The control unit of a laboratory furnace needs a clear front that covers its touch display and leaves the USB port's cap accessible.

- Datum: the middle of the unit's front; x to the right, y up.
- It lies in a recess of 223 × 68 mm, 1 mm deep, with a raised rim all round. The front should not stand above the rim. Adhesive tape on the recess's floor holds it.
- The display's lit area is 160.6 × 60.2 mm, centred at x = 20. It must stay readable and respond to a finger.
- The rubber cap is 13 × 23 mm, centred at x = −100.5, y = 16, and stands 2 mm high from the recess's floor. Users pull it off with a fingernail under its lower edge.
- It is touched daily, knocked now and then by tongs, and wiped with ethanol.
- 1,000 a year.

Tongs will hit this front sooner or later, so it is clear polycarbonate, which takes knocks that would crack acrylic or glass. Whether it stays clear under ethanol wipes is to be tested.

The sheet is 0.75 mm thick. A 1 mm sheet, as thick as the recess is deep, leaves no room for the tape: on tape of 0.1 mm, it stands 0.1 mm above the rim. With the tape, 0.75 mm makes 0.85 mm, and the front lies 0.15 mm below the rim. The sheet is milled to 222.4 × 67.4 mm, which leaves 0.3 mm on each side, so it drops in without trimming. A laser would brown the polycarbonate's edges, which show at the rim and round the cap. No die or mould is needed at this number.

One opening serves the cap. It is 14 × 26.5 mm, with 0.5 mm of room at the cap's sides and top but 3 mm below it. That wider gap is where the fingernail goes in; with 0.5 mm all round, the cap's lower edge could not be reached. The opening has 1.5 mm corner radii, since a sharp inner corner is where polycarbonate starts to crack.

The opening ends 33 mm from the lit area, so the display lies behind unbroken sheet. The display's glass lies 0.4 mm below the recess's floor; with the tape, that leaves 0.5 mm of air between glass and sheet. Whether the display responds to a finger through both is to be tested with the 0.75 mm sheet. So is whether the glass survives a knock from tongs, since this sheet has only 42% of the stiffness of a 1 mm one and bends more easily onto the glass.

The model, in build123d:

```python
"""Fascia."""

from build123d import *

CONTROL_W = 226
CONTROL_H = 71
SHEET_T = 0.75  # leaves room for 0.1 mm of tape in the 1 mm recess
RIM = 1.5
CAP_W = 13
CAP_H = 23
NAIL_GAP = 2.5
USB_X = -100.5
USB_Y = 16

with BuildPart() as fascia:
    with BuildSketch():
        RectangleRounded(CONTROL_W - 2 * RIM - 0.6, CONTROL_H - 2 * RIM - 0.6, 0.5)
        with Locations((USB_X, USB_Y - NAIL_GAP / 2)):
            RectangleRounded(CAP_W + 1, CAP_H + 1 + NAIL_GAP, 1.5, mode=Mode.SUBTRACT)
    extrude(amount=SHEET_T)

result = fascia.part
```
